A robot's cable harness runs inside its lower arm, which is open toward the outside at the shoulder. Near the shoulder it must be held well away from the iron, and this part carries the clamp.

The arm offers a flat seat 24 mm across with an M10 thread 15 mm deep. The clamp's foot must lie 140 mm above that seat and is held by one M6 × 10 screw through 3 mm of sheet. The cable's middle is 13 mm higher still.

- Side load from the moving harness: 30 N at the cable, in any direction
- The clamp is turned to suit the cable before its screw is tightened
- Fitted with an ordinary spanner, from the side
- Must not work loose; thread locker is allowed
- Indoors, light dust
- 1,500 a year

Hexagon bar brings its own spanner flats, so the whole part is made on a bar lathe without milling. At 17 mm across flats its corners measure 19.6 mm and stay inside the 24 mm seat.

The body is 140 mm long. Below it stands an M10 thread 10 mm long, with a 2.5 mm relief 7.6 mm across between thread and shoulder, so that the shoulder pulls down flat on the seat. On top an M6 thread 12 mm deep takes the 7 mm of screw that come through the clamp.

The harness bends the post with 30 N × 153 mm = 4.6 Nm. If the relief carried all of it alone, it would see 4,600 / 43 = 107 MPa. The tightened shoulder takes much of that away.

This load leaves room for a free-cutting steel, 11SMnPb30, which makes deep tapping and threading quick. It rusts easily, so the post is zinc-plated.

The part in CadQuery (millimetres):

```python
"""Long cable post."""

import math
import cadquery as cq

EDGE = 0.5
PITCH = {6: 1}


def tap_drill(d):
    return round(d - PITCH[d] + 0.001, 1)


CABLE_POSTS, POST_FLATS = {"short": 80, "long": 140}, 17
SCREW, SCREW_DEPTH = 6, 12  # clamp screw

# foot, with a chamfer on each edge
post = (
    cq.Workplane("XY", origin=(0, 0, -12.5))
    .circle(10 / 2)
    .extrude(10)
    .edges("%CIRCLE")
    .chamfer(EDGE)
)

# neck and hexagonal post
post = (
    post.faces(">Z").workplane()
    .circle(7.6 / 2)
    .extrude(2.5)
    .faces(">Z").workplane()
    .polygon(6, POST_FLATS / math.cos(math.pi / 6))
    .extrude(CABLE_POSTS["long"])
)

# clamp screw
post = (
    post.faces(">Z").workplane()
    .hole(tap_drill(SCREW), SCREW_DEPTH + 2 * PITCH[SCREW])
    .faces(">Z").workplane()
    .hole(SCREW, SCREW_DEPTH)
)

result = post
```
